This part carries a drone's rotor and its motor's magnets, and spins round a still 17 mm mast. Heights run from the rotor plane toward the motor.

- Rotor hub: its face is at 4.5 mm, with a 19.3 mm pilot bore 1.2 mm deep and four M2.5 screws on an 11.8 mm radius.
- Magnet ring: 53.6 mm bore, 56 mm outside, starting at 19.8 mm; bonded.
- Two bearings with 20 mm bore, at 22.8 to 26.8 and 30.3 to 34.3 mm. A 0.5 mm wave washer and a snap ring for a 19.2 x 1.3 mm groove follow.
- Stator and mount start at 22 mm, outside a radius of 12.6 mm. The deck beyond the motor is at 38.5 mm.
- On the lower rotor, a flat rubber ring of 26 mm bore, 1 mm thick, sits at about 6.4 mm and must stay on at speed.
- Peak torque 0.85 N m, top speed 4,500 rpm.
- The motor needs cooling air. Rain gets in.
- 300 a year.

Everything here is round and has to run true, so I turn it from 7075 bar. Sleeve, magnet seat and waist come in one chucking, and the hub's pilot is cut from a collet on the finished sleeve.

The bore is 17.5 mm and stays clear of the mast. The sleeve is 19.97 mm outside, which lets the bearings slide on and leaves a gap for the bond. A 22 mm shoulder locates the first bearing. The sleeve ends at 37.2 mm, behind the snap ring's groove.

A disc 2.5 mm thick carries the magnets on a 53.56 mm seat. It ends at 21.5 mm, half a millimetre short of the mount. Eight 12 mm holes let air through and leave spokes of 2.4 mm. Peak torque puts 0.85 / 0.0188 / 8 = 5.7 N on each, so they can be this slim.

The 29 mm nose gives the hub screws 5 mm of thread. Its 28 mm groove stretches the rubber ring by 2 mm, so that it grips.

CAD program (CadQuery, mm):

```python
"""Bell."""

import cadquery as cq

PLAY = 0.04  # comes off a shaft that slides or is bonded in its bore
BOND = 0.03  # gap for retaining compound
SHIM_T = 0.5
MAST_D = 17
SLEEVE_BORE = MAST_D + 0.5  # turns round the mast without touching
MOTOR_BEARING = (20, 27, 4)  # 6704
BELL_D, BELL_Z, BELL_T = 56, 19, 2.5
BELL_NOSE_Z, BELL_WAIST_D, BELL_SHOULDER_D = 9.5, 20, 22
BELL_VENT_COUNT, BELL_VENT_D, BELL_VENT_R = 8, 12, 18.8
SLINGER, SLINGER_Z = (28, 35, 1), 5.9  # rubber ring as it sits, stretched into a groove of the lower bell; it roofs the opening of the shell round the lower motor, and throws the rain off
YOKE_BORE = 53.6
YOKE_Z = 19.8
SLEEVE_D = MOTOR_BEARING[0] - BOND
BEARING_SPACER = 3.5
BEARING_Z = (22.8, 22.8 + MOTOR_BEARING[2] + BEARING_SPACER)
BEARING_END = BEARING_Z[1] + MOTOR_BEARING[2]
SLEEVE_CLIP, SLEEVE_CLIP_SLOT = (19.2, 22.7, 1.2), 1.3  # snap ring SW 20, which has no lugs
SLEEVE_CLIP_Z, SLEEVE_END = BEARING_END + SHIM_T, 37.2
DIAGONALS = (45, 135, 225, 315)
HUB_D = 29
HUB_H = 9
HUB_PILOT_D = 19.3
HUB_BOLT_R = 11.8

BELL_PROFILE = [(SLEEVE_BORE / 2, HUB_H / 2 - 1), ((HUB_PILOT_D - PLAY) / 2 - 0.2, HUB_H / 2 - 1), ((HUB_PILOT_D - PLAY) / 2, HUB_H / 2 - 0.8),
                ((HUB_PILOT_D - PLAY) / 2, HUB_H / 2), (HUB_D / 2, HUB_H / 2), (HUB_D / 2, BELL_Z), (BELL_D / 2, BELL_Z), (BELL_D / 2, YOKE_Z),
                ((YOKE_BORE - PLAY) / 2, YOKE_Z), ((YOKE_BORE - PLAY) / 2, BELL_Z + BELL_T - 0.3), ((YOKE_BORE - PLAY) / 2 - 0.3, BELL_Z + BELL_T),
                (BELL_SHOULDER_D / 2, BELL_Z + BELL_T), (BELL_SHOULDER_D / 2, BEARING_Z[0]), (SLEEVE_D / 2, BEARING_Z[0]),
                (SLEEVE_D / 2, SLEEVE_END - 0.3), (SLEEVE_D / 2 - 0.3, SLEEVE_END), (SLEEVE_BORE / 2, SLEEVE_END)]
SLEEVE_GROOVE_Z = (SLEEVE_CLIP_Z + SLEEVE_CLIP[2] - SLEEVE_CLIP_SLOT, SLEEVE_CLIP_Z + SLEEVE_CLIP[2])
SLINGER_GROOVE_Z = (SLINGER_Z - 0.05, SLINGER_Z + SLINGER[2] + 0.05)

bell = cq.Workplane("XZ").polyline(BELL_PROFILE).close().revolve(360, (0, 0), (0, 1))

for d, (z0, z1) in ((BELL_WAIST_D, (BELL_NOSE_Z, BELL_Z)), (SLEEVE_CLIP[0], SLEEVE_GROOVE_Z), (SLINGER[0], SLINGER_GROOVE_Z)):
    bell = bell.cut(cq.Workplane("XY", origin=(0, 0, z0)).circle(BELL_D).circle(d / 2).extrude(z1 - z0))

taps = (
    cq.Workplane("XY", origin=(0, 0, HUB_H / 2))
    .polarArray(HUB_BOLT_R, DIAGONALS[0], 360, len(DIAGONALS))
    .circle(2.5 / 2)
    .extrude(BELL_NOSE_Z - HUB_H / 2)
)
vents = (
    cq.Workplane("XY", origin=(0, 0, BELL_Z))
    .polarArray(BELL_VENT_R, 0, 360, BELL_VENT_COUNT)
    .circle(BELL_VENT_D / 2)
    .extrude(BELL_T)
)

result = bell.cut(taps).cut(vents)
```
